The last gear in a welding robot's wrist turns the hollow tool flange and meets a 14-tooth pinion, module 1, profile shift +0.25, whose axis is 46 mm away. Measured back from the rear face of the flange's bearing (inner ring 70 mm bore), the flange's 50 mm spigot reaches 3 mm, the pinion's teeth run from 3 to 18 mm, and a lip seal for a 50 mm shaft sits at 18 to 22 mm; the flange has eight M4 threads on a 60 mm circle, and a cable liner 46.8 mm across, with a 49.8 mm collar 1.8 mm thick against the spigot, passes through. The gear must also clamp the bearing's inner ring, fit an 83 mm chamber whose floor is 17 mm back, stay inside the seal's bore, which ends 22 mm back, and carry 50 N m at peak; the shop can't grind teeth, and 300 are needed a year.

The centre distance fixes the teeth: 2 × 46 − 14 = 78, with a shift of −0.25 to balance the pinion's. At 50 N m the tooth force is 50 / 0.039 = 1280 N. Over a 13 mm face that bends the teeth at roughly 230 MPa, so they are hobbed in 16MnCr5, case-hardened and lapped with their pinion in place of grinding.

One piece does three jobs. A 74.5 mm rim at the front presses on the bearing's inner ring. The teeth are in the middle. A ground 50 mm journal behind them runs in the seal.

The front has a ground 50 mm seat, 5 mm deep, which centres the gear on the spigot and leaves 2 mm for the liner's collar. The bore behind it is 47 mm. Eight M4 heads are sunk 6 mm into the back, clear of the seal's journal.

The model, in CadQuery:

```python
"""J6 gear, on the tool flange's axis.

z = 0 is the wrist centre, and z rises toward the tool. The rear face of the flange's bearing is at z = 71.
"""

import math
import cadquery as cq


def polar(r, angle):
    return r * math.cos(math.radians(angle)), r * math.sin(math.radians(angle))


J6_TEETH, J6_MODULE, J6_SHIFT = 78, 1, -0.25
J6_TIP = J6_MODULE * (J6_TEETH + 2 + 2 * J6_SHIFT)
FINE_BACKLASH = 0.007
EDGE = 0.3  # chamfer of every outer corner


def flank(module, teeth, shift, backlash, count=5):
    """Points (radius, half angle) up one flank of an involute tooth, pressure angle 20 degrees."""
    pressure, pitch = math.radians(20), module * teeth / 2
    base, root, tip = pitch * math.cos(pressure), pitch + module * (shift - 1.25), pitch + module * (shift + 1)
    involute = lambda angle: math.tan(angle) - angle
    half = module * (math.pi / 2 + 2 * shift * math.tan(pressure) - backlash) / (2 * pitch) + involute(pressure)
    radii = [root + (tip - root) * k / (count - 1) for k in range(count)]
    return [(r, math.degrees(half - involute(math.acos(min(base / r, 1))))) for r in radii]


def tooth_gaps(module, teeth, shift, backlash, start, end):
    """The gaps of a spur gear with a tooth on +x, from z = start to z = end."""
    side, pitch = flank(module, teeth, shift, backlash, 7), 360 / teeth
    rise = [polar(r, a) for r, a in side]
    fall = [polar(r, pitch - a) for r, a in reversed(side)]
    gap = (
        cq.Workplane("XY", origin=(0, 0, start))
        .moveTo(*rise[0])
        .spline(rise[1:], includeCurrent=True)
        .lineTo(*polar(side[-1][0] + module, pitch / 2))
        .lineTo(*fall[0])
        .spline(fall[1:], includeCurrent=True)
        .close()
        .extrude(end - start)
        .val()
    )
    gaps = [gap.rotate(cq.Vector(0, 0, 0), cq.Vector(0, 0, 1), pitch * k) for k in range(teeth)]
    return cq.Workplane(obj=cq.Compound.makeCompound(gaps))


# The section (radius, z)
tip = J6_TIP / 2
section = [
    (23.5 + EDGE, 49.5), (25 - EDGE, 49.5), (25, 49.5 + EDGE), (25, 55),
    (tip - EDGE, 55), (tip, 55 + EDGE), (tip, 68 - EDGE), (tip - EDGE, 68),
    (37.25, 68), (37.25, 71 - EDGE), (37.25 - EDGE, 71),
    (25 + EDGE, 71), (25, 71 - EDGE), (25, 66),
    (23.5 + EDGE, 66), (23.5, 66 - EDGE), (23.5, 49.5 + EDGE),
]
gear = cq.Workplane("XZ").polyline(section).close().revolve(360, (0, 0, 0), (0, 1, 0))

# Counterbored holes for the M4 screws into the flange
rear = cq.Workplane(cq.Plane(origin=(0, 0, 55), xDir=(1, 0, 0), normal=(0, 0, -1)))
gear = gear.copyWorkplane(rear).polarArray(30, 22.5, 360, 8).cboreHole(4.5, 8, 6)

gear = gear.cut(tooth_gaps(J6_MODULE, J6_TEETH, J6_SHIFT, FINE_BACKLASH, 54, 69))

result = gear
```
